In a walking toy, the top of the right leg must follow an arc about a fixed peg. This piece ties the two together. Distances are outward from the toy's middle plane.

- Peg: 4.4 mm across, split, standing on a face at 14 mm. Its 5 mm barbs catch at 20.9 mm.
- Leg pin: 3 mm across, parallel to the peg and 13 mm from it, with a shoulder at 19.1 mm and its tip at 21.9 mm.
- Between 14.4 and 19.3 mm a jaw turns round the same axis. It has a bore of 7.0 mm, widening to 7.1 mm outward, and needs a round bearing and something to keep it from sliding outward.
- Motion: 40 degrees to and fro, up to 56 times a minute, dry.
- Load: about 5 N along the link when a child presses on the toy.
- Snaps on last, and comes off by hand.

The peg serves two moving pieces, so I give this one a long sleeve and let the jaw ride on the outside of it. The sleeve is 6.8 mm across at its inner end, which leaves the jaw about 0.2 mm of play. Its bore starts at 4.6 mm and runs from 14.2 to 20.9 mm, where the peg's barbs hold it. That length keeps the link square to the peg.

The link itself is a plate from 19.4 to 20.9 mm. It clears the leg's shoulder by 0.3 mm and covers the jaw's face with 0.1 mm to spare, so the jaw cannot slide off.

The eye has a 3.2 mm hole in a 5.4 mm end. The 2.2 mm or more left beside it carries 5 / (2.2 x 1.5), about 1.5 MPa, which ABS bears easily. One moulding, parted under the plate, gives sleeve and link together.

The part in CadQuery (millimetres):

```python
"""Rocker. The peg's axis is Z, and Z = 0 is the toy's middle plane. It is drawn with outward as +Z and mirrored at the end to the toy's right, where outward is -Z."""

import math
import cadquery as cq

DRAFT = 1.0  # degrees, on walls
CORE_DRAFT = 0.6  # degrees, on ribs, bosses and cores
PLAY = 0.2
FLOAT = 0.2  # end float
LEAD_IN = 0.3  # chamfers
ROCKER = 13  # jaw peg to lever pin
BLOCK_Z = 14
PEG_D = 4.4
SLEEVE_D = 6.8
SLEEVE_Z = 20.9
LEVER_PIN_D = 3
JAW_BOSS_D = 7.6
LEVER_PLATE = (19.4, SLEEVE_Z)
JAW_LEVER_END_D = 5.4


def turned(at, steps):
    """A round feature through (diameter, z) steps."""
    profile = [(0, steps[0][1]), *((d / 2, z) for d, z in steps), (0, steps[-1][1])]
    return cq.Workplane("XZ", origin=(*at, 0)).polyline(profile).close().revolve(360, (0, 0, 0), (0, 1, 0))


def taper(length, draft=CORE_DRAFT):
    """What a diameter loses to draft."""
    return 2 * abs(length) * math.tan(math.radians(draft))


def boss(at, d, root, tip):
    """A drafted post or core, d across at its tip."""
    return turned(at, [(d + taper(tip - root), root), (d, tip)])


def sleeve_bore(mouth, end=SLEEVE_Z):
    """The bore that rides on a split peg."""
    d = PEG_D + PLAY
    return turned((0, 0), [(d + 2 * LEAD_IN, mouth), (d, mouth + LEAD_IN), (d - taper(end - mouth), end)])


def bore(at, d, mouth, end, lead=LEAD_IN):
    """A straight hole with a lead-in."""
    return turned(at, [(d + 2 * lead, mouth), (d, mouth + math.copysign(lead, end - mouth)), (d, end)])


def lever(root_width, length, end_d):
    """A tapering arm with a round end."""
    radius = end_d / 2
    corners = [(0, -root_width / 2), (length + radius, -radius), (length + radius, radius), (0, root_width / 2)]
    return cq.Sketch().polygon([*corners, corners[0]]).vertices(">X").fillet(radius - LEAD_IN)


rocker = (
    cq.Workplane("XY", origin=(0, 0, LEVER_PLATE[0]))
    .placeSketch(lever(SLEEVE_D - FLOAT, ROCKER, JAW_LEVER_END_D))
    .extrude(LEVER_PLATE[1] - LEVER_PLATE[0], taper=DRAFT)
    .union(boss((0, 0), JAW_BOSS_D, *LEVER_PLATE))
    .union(boss((0, 0), SLEEVE_D, LEVER_PLATE[0], BLOCK_Z + FLOAT))
    .cut(sleeve_bore(BLOCK_Z + FLOAT))
    .cut(bore((ROCKER, 0), LEVER_PIN_D + PLAY, *LEVER_PLATE, LEAD_IN / 2))
)

result = rocker.mirror("XY")
```
